Needed: a cover for the upper steering bearing of a road bicycle, 10,000 a year.

- It slides over a steerer 28.55 mm across and turns with it.
- Below, it rests on a ring 33.6 mm across, whose top stands 1 mm above the end of the head tube. The head tube is 48 mm across and holds a bearing of 42 mm outside diameter.
- Above it sits a spacer 35 mm across.
- It passes on the push with which the stem is set down to remove the play.
- It should keep rain and spray off the bearing and look like one line from head tube to spacer.

The cover has to reach past the 42 mm bearing yet stay off the rotating joint's edge. At 47 mm across it covers the bearing and ends just inside the head tube's 48 mm. Its flat underside rests on the ring and so hangs 1 mm clear of the tube. Left open all round, that gap lets spray in to the bearing, whose edge lies only 2.5 mm further in. So the underside has a groove 1.5 mm deep, from 42.5 to 45.5 mm across, for a rubber lip seal. The seal reaches 1.2 mm below the underside, 0.2 mm more than the gap, and wipes lightly on the tube's end.

A straight rim 2 mm high comes first. Above it the outside tapers to 36 mm over the remaining 7 mm, which sheds water and leads the eye to the 35 mm spacer. The 28.7 mm bore slides on the steerer without slack that shows.

The body is solid inside the groove, so the push goes straight down through it. It is turned from 6061 tube in one chucking, with the underside outward so that the groove is cut too, then tumbled and anodised. The seal is pressed in last.

CAD program (CadQuery, mm):

```python
"""Headset cover."""

import cadquery as cq

HEAD_D = 48
STEERER_D = 28.6
COVER_H = 9
STACK_D = 35
GROOVE_D = (42.5, 45.5)  # inside and outside of the lip seal's groove
GROOVE_H = 1.5

result = (
    cq.Workplane("XZ")
    .polyline(
        [
            ((STEERER_D + 0.1) / 2, 0),
            (GROOVE_D[0] / 2, 0),
            (GROOVE_D[0] / 2, GROOVE_H),
            (GROOVE_D[1] / 2, GROOVE_H),
            (GROOVE_D[1] / 2, 0),
            ((HEAD_D - 1) / 2, 0),
            ((HEAD_D - 1) / 2, 2),
            ((STACK_D + 1) / 2, COVER_H),
            ((STEERER_D + 0.1) / 2, COVER_H),
        ]
    )
    .close()
    .revolve(360, (0, 0), (0, 1))
)
```
